Heights are from the floor, radii from the waist axis. A robot's turret turns ±162.5° on its base, and needs a hard stop at about 165° each way. The base has a fixed lug at the rear, 24 mm wide, reaching out to radius 226 and up to height 257. The turret's underside is at 265. On its front is a flat iron face at radius 205, 80 mm wide and 23 high, with 31 mm of iron behind it that may be machined. A round dish above it cuts an arc out of the middle of its top edge, 50 mm wide and 8.5 deep.

Your part hangs from that face and carries a bought polyurethane pad on each side: 32 high, 24 deep, 15 thick, held by two M4 screws 18 mm apart. The base's shoulder slopes from radius 203 at height 224 to 184.5 at 246; stay 5 mm clear. Expect 3.5 kN m about the axis. At zero, a 6 mm gauge pin must pass through at height 252 into the base. 300 a year.

At the pads' radius of 217 mm, 3.5 kN m is a side force of 16 kN. Screws alone shouldn't take that in shear, so the block is let 8 mm into the turret's face, where the pocket's cheeks back up a 10 mm dowel. Two M10 screws, sunk in the front, hold it.

It is milled from C45 and blackened: 56 mm wide, 55 high and 32 thick. With a 15 mm pad on each side it is 86 mm across, which meets the 24 mm lug at about 165°. It hangs 34 mm below the turret, so the pads overlap the lug by 26 mm.

A square lower back edge would touch the base's sloping shoulder. An 8 mm chamfer there leaves 5 mm. The upper corners have a 6 mm radius, which lets an end mill cut the matching pocket. A reamed 6 mm hole, 21 mm above the underside, takes the gauge pin.

The model, in CadQuery:

```python
"""Stop block. The origin is the middle of its lower back edge, before the chamfer: at radius 197 and height 231."""

import math
import cadquery as cq

PITCH = {3: 0.5, 4: 0.7, 5: 0.8, 6: 1, 8: 1.25, 10: 1.5, 12: 1.75, 16: 2}
CLEARANCE = {3: 3.4, 4: 4.5, 5: 5.5, 6: 6.6, 8: 9, 10: 11, 12: 13.5, 16: 17.5}
COUNTERBORE = {3: 6, 4: 8, 5: 10, 6: 11, 8: 14, 10: 18, 12: 20, 16: 26}
DOWEL = {"Reducer": (10, 30), "Stop": (10, 30), "Forearm": (6, 16), "Wrist": (4, 10)}
DOWEL_TIGHT = {4: 0.02, 6: 0.02, 10: 0.03}
GAUGE_PIN = 6
STOP = (32, 56, 55)
STOP_CORNER = 6
STOP_DOWEL_Z = 44
STOP_PIN_Z = 21
STOP_SCREW, STOP_THREAD = (17, STOP_DOWEL_Z), 10
STOP_RELIEF = 8  # chamfer that keeps the block 5 off the base's cast shoulder
WAIST_BUFFER = (32, 24, 15)
WAIST_BUFFER_PITCH = 18


def tan(angle):
    return math.tan(math.radians(angle))


def revolved(wall):
    return cq.Workplane("XZ").polyline([(0, 0), *wall]).close().revolve(360, (0, 0, 0), (0, 1, 0)).val()


def tapped(thread, deep):
    r = (thread - PITCH[thread]) / 2
    bottom = -deep - 3 * PITCH[thread]
    return revolved([(thread / 2, 0), (thread / 2, -deep), (r, -deep), (r, bottom), (0, bottom - r / tan(70))])


def dowel_hole(name):
    """It takes half of the dowel."""
    d, long = DOWEL[name]
    r, deep = (d - DOWEL_TIGHT[d]) / 2, long / 2 + 1.5
    return revolved([(r, 0), (r, -deep), (0, -deep - r / tan(70))])


STOP_SIDES = [cq.Plane((way * STOP[1] / 2, WAIST_BUFFER[0] / 2, STOP[0] - WAIST_BUFFER[1] / 2), (0, 1, 0), (way, 0, 0)) for way in (1, -1)]


def make_stop_block():
    """In the block's own axes: x across, y up, z out from the turret."""
    block = (
        cq.Workplane("XY")
        .box(STOP[1], STOP[2], STOP[0], centered=(True, False, False))
        .edges("|Z and >Y").fillet(STOP_CORNER)
        .edges("<Y and <Z").chamfer(STOP_RELIEF)
    )

    # screws
    front = cq.Workplane("XY", origin=(0, 0, STOP[0]))
    block = (
        block.copyWorkplane(front)
        .pushPoints([(way * STOP_SCREW[0], STOP_SCREW[1]) for way in (1, -1)])
        .cboreHole(CLEARANCE[STOP_THREAD], COUNTERBORE[STOP_THREAD], STOP_THREAD)
    )

    # zero
    block = block.copyWorkplane(front).pushPoints([(0, STOP_PIN_Z)]).hole(GAUGE_PIN)

    # dowel
    dowel = dowel_hole("Stop")
    back = cq.Workplane(cq.Plane((0, 0, 0), (1, 0, 0), (0, 0, -1)))
    block = (
        block.copyWorkplane(back)
        .pushPoints([(0, -STOP_DOWEL_Z)])
        .cutEach(lambda loc: dowel.moved(loc), True)
    )

    # buffers
    buffer = tapped(4, 11)
    for side in STOP_SIDES:
        block = (
            block.copyWorkplane(cq.Workplane(side))
            .pushPoints([(WAIST_BUFFER_PITCH / 2, 0), (-WAIST_BUFFER_PITCH / 2, 0)])
            .cutEach(lambda loc: buffer.moved(loc), True)
        )
    return block


result = make_stop_block()
```
